- This part closes the inner side of a mower's drive wheel against grass, and keeps the tyre on.
- Datum: the end plane of the wheel's drum. The drum is 183.3 mm across inside and 188.3 mm outside there.
- The rubber tyre ends 0.7 mm proud of the datum when free, and must be pressed level. Its band is about 200 mm across.
- Six bosses in the wheel end level with the datum, on a 136 mm circle, with pilot holes for 2.9 mm screws.
- A fixed drive housing reaches into the wheel's middle. Its screw heads extend 36 mm from the axis.
- A fixed chassis wall stands 8 mm outside the datum; screw heads need 2.4 mm of that.
- Mud, wet clippings and sun.
- 16,000 are needed each year.

The job is a light, flat cover that presses rubber, outdoors and in quantity: an ASA moulding from a plain two-plate mould.

The plate is 3 mm thick. With the screw heads it takes 5.4 of the 8 mm before the chassis wall. Its outside measures 199 mm, so it covers nearly the whole band of the tyre and squeezes it by 0.7 mm when the six screws pull the plate down on the drum.

A spigot, 181.8 mm across and 4 mm deep, enters the drum with about 0.7 mm to spare all round. It centres the ring before the screws go in, and its sides taper to find the way.

The opening is 80 mm across. The fixed screw heads reach 36 mm from the axis, so 4 mm stays clear while the wheel turns. A collar 8 mm deep, 2.4 mm thick at the plate and 2.2 mm at its end, stiffens the plate round this opening.

CAD program (build123d, mm):

```python
"""Back ring. Clamps the tyre, and keeps grass out of the wheel.

z = 0 is the wheel's outer face, and z points away from the chassis. The datum, the drum's end, lies at z = -35.
"""

import math
from build123d import *

SMALL_CLEAR_D = 3.2
WHEEL_WIDTH = 38
DISC_WALL = 3.2
DRUM_R = 94.5
DRUM_END = -35
BACK_RING, BACK_SCREW_R, BACK_SCREWS = (40, 99.5), 68, 6
CUT_OUT = Mode.SUBTRACT


def tan(degrees):
    return math.tan(math.radians(degrees))


def peg(d, z0, z1, draft=0.0):
    """A round boss or core pin, d across at z0, that narrows toward z1 by its draft (widens, if that is negative)."""
    plane = Plane((0, 0, z0), z_dir=(0, 0, math.copysign(1, z1 - z0)), x_dir=(1, 0, 0))
    length = abs(z1 - z0)
    return Solid.make_cone(d / 2, d / 2 - length * tan(draft), length, plane) if draft else Solid.make_cylinder(d / 2, length, plane)


def back_screws():
    return [place.position for place in PolarLocations(BACK_SCREW_R, BACK_SCREWS, start_angle=30).local_locations]


inner, outer = BACK_RING
pilot = DRUM_R - DISC_WALL - 0.4
with BuildPart() as ring:
    add([peg(2 * outer, DRUM_END, -WHEEL_WIDTH, 1), peg(2 * pilot, DRUM_END, DRUM_END + 4, 3), peg(2 * inner + 5, DRUM_END, DRUM_END + 8, 1)])
    add([peg(2 * pilot - 4.4, DRUM_END, DRUM_END + 4, -1) - peg(2 * inner + 5, DRUM_END, DRUM_END + 8, 1), peg(2 * inner, -WHEEL_WIDTH, DRUM_END + 8, -1)], mode=CUT_OUT)
    with Locations(*back_screws()):
        add(peg(SMALL_CLEAR_D, -WHEEL_WIDTH, DRUM_END), mode=CUT_OUT)

result = ring.part
```
